- Holds the right front corner of the removable dome on the nose of a 25 kg unmanned aeroplane. 12 a year.
- Datum: ground under the nose tip; y aft, z up, x from the centreline.
- Nose shell: 2 mm ASA, its top edge at z 385. The part stays on it for good.
- Dome: 1.5 mm ASA above that edge, outer faces flush with the shell's.
- Dome screw: M4 × 10, at y 209, z 396, about 83 mm out, square to the skin. It is undone at every battery change.
- An air vent fills the shell from y 222 aft, between z 352 and 374.
- A deck lies below, its top at z 321.
- Load: about 40 N of suction along the screw, plus handling.
- Engine vibration and hot sun.

The part must follow a doubly curved skin, bridge two wall thicknesses and give a thread that survives frequent use. Sintered nylon makes the curve without a tool.

It is a block 24 mm long and 41 tall, reaching 12 mm in from the outer skin. The lower 22 mm, from z 363 to the seam, is bonded inside the shell: over 500 mm² of glue for 40 N. The upper part stands behind the dome. There its face is raised to 1.65 mm under the outer skin, so the 1.5 mm dome seats on it and finishes flush.

A 5 mm hole, square to the skin, takes a heat-set M4 insert, because a thread cut in nylon would wear. The hole runs right through, so the screw can't bottom. The aft face stops at y 220.85, clear of the vent at 222.

The part in FreeCAD (millimetres):

```python
"""Front lug right."""

import FreeCAD as App
import Part
from FreeCAD import Vector
from math import cos, hypot, pi, radians, sin, tan

HULL = [  # y, half width, keel, widest line, crown, fullness below and above
    (0, 9, 327, 336, 345, 2, 2), (40, 29, 299, 335, 364, 2.2, 2), (110, 58, 268, 337, 400, 2.5, 2.1), (250, 102, 234, 345, 479, 2.8, 2.2),
    (430, 131, 208, 354, 514, 3.3, 2.3), (620, 133, 195, 355, 490, 3.7, 2.4),
    (820, 128, 195, 352, 455, 3.9, 2.7), (1030, 123, 198, 347, 434, 3.9, 2.8),
    (1280, 113, 205, 340, 419, 3.8, 2.9), (1575, 99, 219, 329, 404, 3.5, 3), (1800, 88, 241, 319, 376, 3.2, 3), (1920, 80, 258, 313, 355, 3, 3),
    (2045, 60, 288, 314, 341, 2.8, 2.8)]
DRAFT, DRAFT_FROM = 3, 640  # of the halves at keel and crown; the dome has none ahead of y 640
SHELL = 2
DOME_WALL = 1.5
GLUE = 0.15
DOME_END = 820
DOME_Z = 385
DOME_SCREW, DOME_LUG_W, DOME_LUG_T = (209, 396), 24, 12  # y, z
EX = Vector(1, 0, 0)
FAR = 3000


def block(xs, ys, zs):
    """A box between two x, two y and two z."""
    return Part.makeBox(*(abs(b - a) for a, b in (xs, ys, zs)), Vector(min(xs), min(ys), min(zs)))


def peg(d, a, b):
    """A cylinder from one point to another."""
    return Part.makeCylinder(d / 2, (b - a).Length, a, b - a)


def hull_bends():
    """Second derivatives of the fair curves through the rows."""
    h, m = [b[0] - a[0] for a, b in zip(HULL, HULL[1:])], [[0] * 6 for _ in HULL]
    for _ in range(40):
        for i in range(1, len(h)):
            m[i] = [(6 * ((c - b) / h[i] - (b - a) / h[i - 1]) - h[i - 1] * p - h[i] * q) / (2 * (h[i - 1] + h[i]))
                    for a, b, c, p, q in zip(HULL[i - 1][1:], HULL[i][1:], HULL[i + 1][1:], m[i - 1], m[i + 1])]
    return m


HULL_BENDS = hull_bends()


def station(y):
    i = min(max(sum(row[0] <= y for row in HULL) - 1, 0), len(HULL) - 2)
    h = HULL[i + 1][0] - HULL[i][0]
    t = (y - HULL[i][0]) / h
    return [(1 - t) * a + t * b - h * h * t * (1 - t) * ((2 - t) * p + (1 + t) * q) / 6
            for a, b, p, q in zip(HULL[i][1:], HULL[i + 1][1:], *HULL_BENDS[i:i + 2])]


def swell(x, y, z):
    """1 on the skin, less inside it."""
    half, keel, mid, crown, below, above = station(y)
    fade = sin(pi / 2 * min(max((y - DRAFT_FROM) / (DOME_END - DRAFT_FROM), 0), 1)) ** 2
    high, n, lean = (crown - mid, above, fade) if z > mid else (mid - keel, below, 1)
    return (abs(x / half) ** n + abs((z - mid) / (high - min(abs(x), half) * lean * tan(radians(DRAFT)))) ** n) ** (1 / n)


def sounding(x, y, z, step=0.01):
    """How deep a point lies under the skin, and the way out."""
    s = swell(x, y, z)
    out = [(swell(*p) - s) / step for p in ((abs(x) + step, y, z), (x, y + step, z), (x, y, z + step))]
    return (1 - s) / hypot(*out), out


def reach(origin, heading, inset=0):
    """How far it is from a point in the fuselage to the skin, less an inset."""
    (x, y, z), (u, v, w), near, far = origin, heading, 0, 200
    for _ in range(18):
        r = (near + far) / 2
        near, far = (r, far) if sounding(x + u * r, y + v * r, z + w * r)[0] > inset else (near, r)
    return near


def on_side(y, z):
    """A point on the skin, and the outward normal there."""
    origin = Vector(0, y, z)
    p = origin + EX * reach(origin, EX)
    return p, Vector(*sounding(p.x, p.y, p.z)[1]).normalize()


def spokes(y, count):
    half, keel, mid, crown, *_ = station(y)
    return [Vector(half * cos(t), 0, sin(t) * (crown - mid if t > 0 else mid - keel)).normalize()
            for t in (pi * (k / count - 0.5) for k in range(count + 1))]


def ring(y, inset, count=20):
    """Points of the left half of a section, from keel to crown."""
    middle = Vector(0, y, station(y)[2])
    return [middle + w * reach(middle, w, inset) for w in spokes(y, count)]


def curve(points):
    spline = Part.BSplineCurve()
    spline.interpolate(Points=points, Parameters=[float(k) for k in range(len(points))])
    return spline.toShape()


def stations(y0, y1, count=3):
    return [y0 + (y1 - y0) * k / count for k in range(count + 1)]


def hull(y0, y1, inset=0):
    """The fuselage's body between two stations."""
    sides = [ring(y, inset) for y in stations(y0, y1)]
    sections = [Part.Wire([curve(p), curve([Vector(-q.x, q.y, q.z) for q in p[::-1]])]) for p in sides]
    return Part.makeLoft(sections, True, False, False, 8)


def band(xs, ys, zs, outer, inner):
    """The part of a box that lies between two depths under the skin."""
    patch = block(xs, ys, zs).common(hull(ys[0] - 6, ys[1] + 6, outer))
    return patch.cut(hull(ys[0] - 9, ys[1] + 9, inner))


def dome_lug():
    y, z = DOME_SCREW
    lug = band((30, FAR), (y - DOME_LUG_W / 2, y + DOME_LUG_W / 2 - GLUE), (DOME_Z - 22, z + 8), SHELL + GLUE, DOME_LUG_T)
    seat = band((30, FAR), (y - DOME_LUG_W / 2 + 1, y + DOME_LUG_W / 2 - 1), (DOME_Z + 2, z + 7), DOME_WALL + GLUE, SHELL + 1)  # the dome's seat
    lug = lug.fuse(seat).removeSplitter()
    p, out = on_side(y, z)
    return lug.cut(peg(5, p + out * 4, p - out * (DOME_LUG_T + 6)))  # for a heat-set insert M4


part = dome_lug()

result = part.mirror(Vector(0, 0, 0), EX)
Part.show(result)
```
